This piece joins two crossed servo joints at the hips and ankles of a small walking robot. Take the servo's axis as z, with z = 0 midway along the servo.

- The servo's horn is a 20 mm disc with its face at z = +22. It has an 8.1 mm pilot and a 2.1 mm pin at x = -7.5, both 1.2 mm high, and four M2 threads at 45° on a 15 mm circle.
- Opposite, a fixed 7.9 mm journal carries the piece; its flange starts at z = -24.
- The servo's nose turns within 12.7 mm of the axis.
- The next bracket lies flat against x = -18.5, centred on y = 0, z = 10. It has four M2 clearance holes at 45° on a 15 mm circle, and 2.6 mm locating holes at y = ±10. Its screws come from its own side, and nobody can hold a nut.

That bracket can bring in 1.86 N m about y. Keep within y = ±18. We need 40,000 a year.

The piece has to hold a horn, a journal and a flat bracket in line, so I make it a U of 1.5 mm 5052-H32, 44 mm wide inside. At 40,000 a year it is stamped in a progressive die.

Both cheeks have an 8.2 mm centre hole, free on pilot and journal, and the same screw and pin holes. The far cheek ends at z = -23.5, 0.5 mm short of the flange, which allows for scatter in the bends.

The web decides the strength. The 1.86 N m acts as 41 N at each cheek, which is 1.12 N m at the inner row of screws, 27.4 mm from the far cheek. The load-carrying threads are pressed-in nuts, whose 4.2 mm holes weaken that row. A 22 mm web would reach 220 MPa and yield. Lobes on both edges widen it to 31 mm, and the stress is 132 MPa.

Two 2.5 mm dowels, half sheared 0.9 mm out of the web's back, locate the bracket without extra parts.

CAD program (CadQuery, mm):

```python
"""Roll yoke."""

import math
import cadquery as cq

YOKE_ARM = 18.5  # from a yoke's axis to the back of its web
SETBACK = 10  # z of the next bracket's middle
SPAN = 44  # the inside of every yoke and link; the horn's face lies on one cheek
HORN_CIRCLE = 7.5
BUSH_D = 8
BUSH_PLAY = 0.2
SHEET, BEND_R = 1.5, 1.5
BEND = SHEET + BEND_R
EYE = 11  # radius of a cheek round its axis
M2_FREE = 2.2
CLINCH_HOLE = 4.2
DOWEL_D = 2.5
HALF_SHEAR = 0.9


def circle_of(radius, angles):
    return [(radius * math.cos(math.radians(a)), radius * math.sin(math.radians(a))) for a in angles]


HORN_SCREWS = circle_of(HORN_CIRCLE, (45, 135, 225, 315))
PIN_AT = (-HORN_CIRCLE, 0)  # the horn's pin points along the link that it drives
DOWELS = [(0, -10), (0, 10)]  # (z, y) from the next bracket's middle

ROLL_LOBE = 4.5  # widens the web at each edge, where the next bracket's load bends it most
CROSS_NUTS = [(a, SETBACK + b) for a, b in HORN_SCREWS]

flat = SPAN / 2 - BEND_R
bend_x = -YOKE_ARM + BEND  # where the bends end and the cheeks begin

# the web, drawn in (y, z)
half = [(EYE, -flat), (EYE, -17), (EYE + ROLL_LOBE, -8.5), (EYE + ROLL_LOBE, 8.5), (EYE, 17), (EYE, flat)]
points = half + [(-y, -z) for y, z in half]
web_outline = cq.Sketch().polygon([*points, points[0]]).vertices("not(<Y or >Y)").fillet(3)
web = (
    cq.Workplane("YZ", origin=(-YOKE_ARM, 0, 0))
    .placeSketch(web_outline)
    .extrude(SHEET)
    .pushPoints([(0, 0)])
    .circle(3 / 2)
    .cutBlind(SHEET)
    .pushPoints(CROSS_NUTS)
    .circle(CLINCH_HOLE / 2)
    .cutBlind(SHEET)
)

# the bend
s = math.sqrt(0.5)
bend = (
    cq.Workplane("XZ", origin=(0, EYE, 0))
    .moveTo(-YOKE_ARM, flat)
    .threePointArc((bend_x - BEND * s, flat + BEND * s), (bend_x, flat + BEND))
    .lineTo(bend_x, flat + BEND_R)
    .threePointArc((bend_x - BEND_R * s, flat + BEND_R * s), (bend_x - BEND_R, flat))
    .close()
    .extrude(2 * EYE)
)

# the cheek, with the holes by which it takes either a horn or an idler bush
cheek_outline = (
    cq.Sketch()
    .polygon([(bend_x, -EYE), (EYE, -EYE), (EYE, EYE), (bend_x, EYE), (bend_x, -EYE)])
    .vertices(">X")
    .fillet(EYE - 0.1)
)
cheek = (
    cq.Workplane("XY", origin=(0, 0, SPAN / 2))
    .placeSketch(cheek_outline)
    .extrude(SHEET)
    .pushPoints([(0, 0)])
    .circle((BUSH_D + BUSH_PLAY) / 2)
    .cutBlind(SHEET)
    .pushPoints([*HORN_SCREWS, PIN_AT])
    .circle(M2_FREE / 2)
    .cutBlind(SHEET)
)

side = bend.union(cheek)
body = web.union(side).union(side.mirror("XY"))

# pegs on the back of the web; each peg leaves a pit behind it
dowels = [(y, SETBACK + z) for z, y in DOWELS]
pegs = cq.Workplane("YZ", origin=(-YOKE_ARM, 0, 0)).pushPoints(dowels).circle(DOWEL_D / 2).extrude(-HALF_SHEAR)
pits = pegs.translate((SHEET, 0, 0))

result = body.union(pegs).cut(pits)
```
